Moving half of the hinge in a drone's arm, which folds 90° down for transport. Datum: the arm's axis at the joint face, x outward, z up.

- Fixed half: a fork 10.2 mm wide with a 6 mm pin at z -32. Its face touches only above z +12. Its underside, at z -23.5 inboard of the pin, may serve as a stop.
- A bush, 8 mm outside and 10 mm long, runs on the pin.
- The outer tube, 40 mm across, starts at x 16 and has 3.3 mm rivet holes at x 51, at 20°, 90° and 160° from level.
- A latch 10 mm wide turns on a 4 mm pin at x 20, z 31.5. Its 6 mm spring stands at x 31.5 with its foot at z 23.5.
- A rubber bung seals in a 34 mm passage, flared to 39 mm at the face, and snaps behind its end at x 16.
- Rotor thrust: 132 N upward at x 315.
- Outdoors, wet; 1,200 a year.

Thrust makes 132 x 0.315 = 42 N m, which presses the faces together at least 44 mm above the pin. So the face sees at most 945 N, and the pin, which also carries the lift, 954 N. On the bush that is 954 / (6 x 10) = 16 MPa.

Tongue, barrel and latch cheeks must keep their places to each other, so I mill them from one block of 6061. At this volume a forging die isn't worth it.

The barrel is 44 mm across and 59 mm long. Its 40.2 mm bore takes 43 mm of tube with a 0.1 mm glue gap, and three rivets back up the bond. A 46 mm collar, 7 mm long, thickens the joint face.

Below, a 10 mm tongue enters the fork with 0.1 mm a side. A heel on it has a flat 8.5 mm from the pin's centre, which meets the fixed half at 90°. On top, two cheeks 6.9 mm thick hold the latch pin, and a shallow round seat keeps the spring in place.

CAD program (build123d, mm):

```python
"""Outer socket."""

import math
from build123d import *

LEAD_IN = 0.5
SOCKET_D, SOCKET_BORE, SOCKET_WAY, WAY_CHAMFER = 44, 40.2, 34, 2.5
RIVET_HOLE, RIVET_ANGLES = 3.3, (160, 90, 20)  # round the tube, from level
HINGE_L, HINGE_SEAT = 59, 16
HINGE_RIVET = 51
COLLAR_D, COLLAR_L = 46, 7
LUG_W, TONGUE_W, SLOT_W = 24, 10, 10.2
PIN_Z, KNUCKLE_R, KNUCKLE_PAD, KNUCKLE_ROOT, HEEL = -32, 8, -23.5, 14, 11
FOLD_BUSH = 8
LUG_BLEND = 6.5
LATCH_PAD = 25
LATCH_PIVOT = (20, 31.5)
LATCH_PIN = 4
LATCH_END = 41
SPRING_X = 31.5
SPRING_SEAT = 6.2
SEAT_DEPTH = 1.5
UP = (Align.CENTER, Align.CENTER, Align.MIN)


def sin(angle):
    return math.sin(math.radians(angle))


def cos(angle):
    return math.cos(math.radians(angle))


def tan(angle):
    return math.tan(math.radians(angle))


def polar(r, angle):
    return (r * cos(angle), r * sin(angle))


def facing(origin, way, x=None):
    """The place at origin whose z axis points that way."""
    return Plane(origin, x_dir=x, z_dir=way).location


def outline(points):
    """A polygon that faces up, whichever way its points run."""
    turn = sum(a[0] * b[1] - a[1] * b[0] for a, b in zip(points, [*points[1:], points[0]]))
    return Face(Wire.make_polygon(points if turn > 0 else points[::-1]))


def turned(points):
    """The section (radius, z) of a round piece."""
    return Plane.XZ * outline(points)


def drilled(d, depth):
    """The room that a twist drill leaves below z = 0."""
    return revolve(turned([(0, 1), (d / 2, 1), (d / 2, -depth), (0, -depth - d / 2 / tan(59))]), Axis.Z, mode=Mode.PRIVATE)


def rivet_places(xs, r):
    """Places on the top and both sides of a tube along x, with z outward."""
    return [facing((x, *polar(r, angle)), (0, *polar(1, angle))) for x in xs for angle in RIVET_ANGLES]


def hinge_barrel(way, top_pad):
    """The barrel that takes the tube toward way, its collar, and the pads under the lugs."""
    with BuildPart(mode=Mode.PRIVATE) as barrel:
        for d, long, pads in ((SOCKET_D, top_pad, [(LUG_W, LATCH_PAD)]), (SOCKET_D, KNUCKLE_ROOT, [(LUG_W, KNUCKLE_PAD)]), (COLLAR_D, COLLAR_L, [(LUG_W, LATCH_PAD), (LUG_W, KNUCKLE_PAD)])):
            with BuildSketch(Plane.YZ) as end:
                Circle(d / 2)
                for wide, high in pads:
                    with Locations((0, math.copysign(d / 2, high))):
                        Rectangle(wide, d / 2)
                fillet(end.vertices().filter_by(lambda v: abs(Vector(v).length - d / 2) < 0.01 and abs(abs(v.X) - LUG_W / 2) < 0.01), LUG_BLEND)
                with Locations((0, (LATCH_PAD + KNUCKLE_PAD) / 2)):
                    Rectangle(2 * d, LATCH_PAD - KNUCKLE_PAD, mode=Mode.INTERSECT)
            extrude(amount=way * long)
        with Locations(facing((0, 0, 0), (way, 0, 0))):
            Cylinder(SOCKET_D / 2, HINGE_L, align=UP)
        r, way_r = SOCKET_BORE / 2, SOCKET_WAY / 2
        bore = [(0, 0), (0, way_r + WAY_CHAMFER), (WAY_CHAMFER, way_r), (HINGE_SEAT, way_r), (HINGE_SEAT, r), (HINGE_L - LEAD_IN, r), (HINGE_L, r + LEAD_IN), (HINGE_L, 0)]
        revolve(outline([(way * x, y) for x, y in bore]), Axis.X, mode=Mode.SUBTRACT)
        with Locations(*rivet_places([way * HINGE_RIVET], SOCKET_D / 2)):
            Cylinder(RIVET_HOLE / 2, 8, mode=Mode.SUBTRACT)
    return barrel.part


def knuckle(way, heel=False):
    """Side view of a lug round the fold pin, rooted toward way."""
    with BuildSketch(mode=Mode.PRIVATE) as lug:
        with Locations((0, PIN_Z)):
            Circle(KNUCKLE_R)
        root = Vector(way * KNUCKLE_ROOT, KNUCKLE_PAD - PIN_Z)
        touch = Vector(*polar(KNUCKLE_R, math.degrees(math.atan2(root.Y, root.X) - way * math.acos(KNUCKLE_R / root.length))))
        add(outline([(0, PIN_Z), (0, KNUCKLE_PAD), (root.X, KNUCKLE_PAD), (touch.X, PIN_Z + touch.Y)]))
        if heel:  # its flat meets the fixed half's underside when the arm hangs straight down
            flat = PIN_Z - KNUCKLE_PAD
            add(Pos(0, PIN_Z) * outline([(0, 0), (-KNUCKLE_R, 0), (flat, 4 - HEEL), (flat, -HEEL), (flat + 3, -HEEL), polar(KNUCKLE_R, -70)]))
    return Plane.XZ * lug.sketch


def pin_hole(d, width):
    """The room of a reamed hole along z through a lug of that width, with a lead-in on the side that its pin comes from."""
    r, top = d / 2, width / 2
    return revolve(turned([(0, -LUG_W), (r, -LUG_W), (r, top - LEAD_IN), (r + LEAD_IN, top), (0, top)]), Axis.Z, mode=Mode.PRIVATE)


barrel, tongue = hinge_barrel(1, LATCH_END), knuckle(1, heel=True)
x, z = LATCH_PIVOT
with BuildSketch(Plane.XZ) as crown:
    add(outline([(0, LATCH_PAD - 1), (0, LATCH_PAD), (x - 7, LATCH_PAD), (x - 5, z + 6), (x + 12, z + 6), (LATCH_END - 4, LATCH_PAD), (LATCH_END, LATCH_PAD), (LATCH_END, LATCH_PAD - 1)]))
    fillet(crown.vertices().filter_by(lambda v: abs(v.Y - LATCH_PAD) < 0.01 and 1 < v.X < LATCH_END - 1), 5.5)
    fillet(crown.vertices().group_by(Axis.Y)[-1], 4.5)
with BuildPart() as socket:
    extrude(crown.sketch, amount=LUG_W / 2, both=True)
    Box(4 * HINGE_L, SLOT_W, 4 * SOCKET_D, mode=Mode.SUBTRACT)
    extrude(tongue, amount=TONGUE_W / 2, both=True)
    add(barrel)
    for (x, z), d, width in (((0, PIN_Z), FOLD_BUSH, TONGUE_W), (LATCH_PIVOT, LATCH_PIN, LUG_W)):
        add(facing((x, 0, z), (0, 1, 0)) * pin_hole(d, width), mode=Mode.SUBTRACT)
    with Locations((SPRING_X, 0, LATCH_PAD)):
        add(drilled(SPRING_SEAT, SEAT_DEPTH), mode=Mode.SUBTRACT)

result = socket.part
```
